- Keeps water out between a robot's cast shoulder and its plastic cover.
- Sealing face: the 45° cut through two 154 mm barrels that meet at right angles, an oval of about 152 x 212 mm. The casting's wall is 5 mm thick, measured square to its surface. Datum: the oval's centre, y along its length.
- Six M4 screws at (0, ±95) and (±56, ±55) stand in bosses 11 mm wide that grow inward from the wall. Brass sleeves 6 mm across surround the screws and hold the cover 1 mm off the casting.
- The cover's moulding gate leaves a small stub under its rim, at the edge, in the middle of the +x side.
- IP67, washed daily, opened for service.
- Yearly need: 1,500.

The sleeves fix the gap at 1 mm. Foam 1.5 mm thick is then squeezed by a third, enough to follow a moulded rim without bending it. Closed cells keep water from creeping through, and die cutting suits a flat outline with holes.

The outer edge follows the cover's rim. The inner edge follows the casting's wall, which gives a band about 5 mm wide at the sides and 6 mm at the ends, where the cut runs aslant. Round each screw the band widens into a lobe of 12.5 mm, with a 6 mm hole for the sleeve.

A stub under the rim would hold the cover off the foam. A round notch of 12 mm radius therefore sets the edge back by 1.7 mm there, and a web 3.2 mm wide carries the seal round behind it.

The part in FreeCAD (millimetres):

```python
"""Shoulder gasket."""

import math
import FreeCAD as App
import Part
from FreeCAD import Vector

SHOULDER_ROWS = (
    (-77, -200, 77, -200, 154), (-77, -170, 77, -160, 154), (-77, -140, 77, -90, 154), (-77, -113, 77, 0, 154),
    (-77, -91, 77, 54, 154), (-91, -77, 54, 77, 154), (-113, -77, 0, 77, 154), (-135, -77, -90, 77, 154),
    (-160, -77, -150, 77, 154), (-182, -77, -182, 77, 154))
BIG_WALL = 5
BOSS_D = 11
LOBE = 26
GASKET, GASKET_FITTED = 1.5, 1  # closed-cell EPDM foam, squeezed by a third
LIMITER_D = 6
GATE_RELIEF, GATE_RELIEF_R = 1.7, 12  # the gasket is set back from a cover's gate by a round notch
GATE_Y = 1

# The slanted plane on which the cover sits, and its screws, each mirrored across the link.
SEAT_X, SEAT_Z, SEAT_ANGLE = 2, 2, 45
HALF = ((0, 95), (56, 55), (56, -55), (0, -95))
SCREWS = sorted({(side * x, y) for x, y in HALF for side in (1, -1)})

UP = Vector(0, 0, 1)
SECTION_POINTS = 240


def spline_row(rows, u):
    """The row at u on the uniform cubic spline that the rows steer."""
    count = len(rows) - 3
    knots = [0] * 3 + list(range(count + 1)) + [count] * 3
    span = min(int(u), count - 1)
    d = [list(r) for r in rows[span:span + 4]]
    for level in range(1, 4):
        for j in range(3, level - 1, -1):
            share = (u - knots[span + j]) / (knots[span + j + 4 - level] - knots[span + j])
            d[j] = [a + share * (b - a) for a, b in zip(d[j - 1], d[j])]
    return d[3]


def thinner(rows, wall):
    """The rows of the room inside a wall."""
    def shifted(k, first, across):
        rail = [Vector(r[first], r[first + 1], 0) for r in rows]
        ways = [(b - a).normalize() for a, b in zip(rail, rail[1:])][max(k - 1, 0):k + 1]
        mean = (ways[0] + ways[-1]).normalize()
        normal = Vector(-mean.y, mean.x, 0)
        inward = math.copysign(1, normal.dot(Vector(rows[k][across], rows[k][across + 1], 0) - rail[k]))
        p = rail[k] + normal * (inward * wall / mean.dot(ways[0]))
        return p.x, p.y

    return [(*shifted(k, 0, 2), *shifted(k, 2, 0), r[4] - 2 * wall) for k, r in enumerate(rows)]


def link_section(rows, height, start):
    """Points round a link's body where a plane at a height over the seat cuts its half ellipses; drawn in that plane."""
    a = math.radians(SEAT_ANGLE)
    count = len(rows) - 3

    def on_seat(x, z):
        dx, dz = x - SEAT_X, z - SEAT_Z
        return dz * math.cos(a) - dx * math.sin(a), dx * math.cos(a) + dz * math.sin(a)

    def crossing(below, over):
        """Where the outer outline passes through the plane."""
        for _ in range(60):
            middle = (below + over) / 2
            row = spline_row(rows, middle)
            if on_seat(row[2], row[3])[1] < height:
                below = middle
            else:
                over = middle
        return (below + over) / 2

    first, last = crossing(0, count / 2), crossing(count, count / 2)
    points = []
    for k in range(SECTION_POINTS):
        t = start + 2 * math.pi * k / SECTION_POINTS
        u = (first + last) / 2 - (last - first) / 2 * math.cos(t)
        xi, zi, xo, zo, width = spline_row(rows, u)
        (yi, hi), (yo, ho) = on_seat(xi, zi), on_seat(xo, zo)
        share = (height - hi) / (ho - hi)
        x = width * math.sqrt(max(share * (1 - share), 0))
        points.append(Vector(math.copysign(x, math.sin(t)), yi + share * (yo - yi), 0))
    return points


def plate(points):
    """A plate as thick as the gasket, within a smooth closed outline."""
    curve = Part.BSplineCurve()
    curve.interpolate(Points=points, PeriodicFlag=True)
    return Part.Face(Part.Wire([curve.toShape()])).extrude(UP * GASKET)


def lobes(width):
    """The bosses for the cover's screws, each drawn out into the rim."""
    r = width / 2
    slot = Part.Wire([
        Part.LineSegment(Vector(0, -r, 0), Vector(LOBE, -r, 0)).toShape(),
        Part.Arc(Vector(LOBE, -r, 0), Vector(LOBE + r, 0, 0), Vector(LOBE, r, 0)).toShape(),
        Part.LineSegment(Vector(LOBE, r, 0), Vector(0, r, 0)).toShape(),
        Part.Arc(Vector(0, r, 0), Vector(-r, 0, 0), Vector(0, -r, 0)).toShape()])
    boss = Part.Face(slot).extrude(UP * GASKET)
    bosses = []
    for x, y in SCREWS:
        place = App.Placement(Vector(x, y, 0), App.Rotation(UP, math.degrees(math.atan2(y / 2, x))))
        bosses.append(boss.transformed(place.toMatrix()))
    return bosses


# Each outline starts where a notch or a boss takes its seam away
rim = link_section(SHOULDER_ROWS, GASKET_FITTED, math.pi / 2)
opening = link_section(thinner(SHOULDER_ROWS, BIG_WALL), 0, 0)

window = plate(opening).cut(lobes(BOSS_D + 1.5))
gasket = plate(rim).cut(window)

# The gate lies under the rim where it is widest
relief = Vector(max(p.x for p in rim) - GATE_RELIEF + GATE_RELIEF_R, GATE_Y, -1)
cutters = [Part.makeCylinder(LIMITER_D / 2, GASKET + 2, Vector(x, y, -1)) for x, y in SCREWS]
cutters.append(Part.makeCylinder(GATE_RELIEF_R, GASKET + 2, relief))

result = gasket.cut(cutters)
Part.show(result)
```
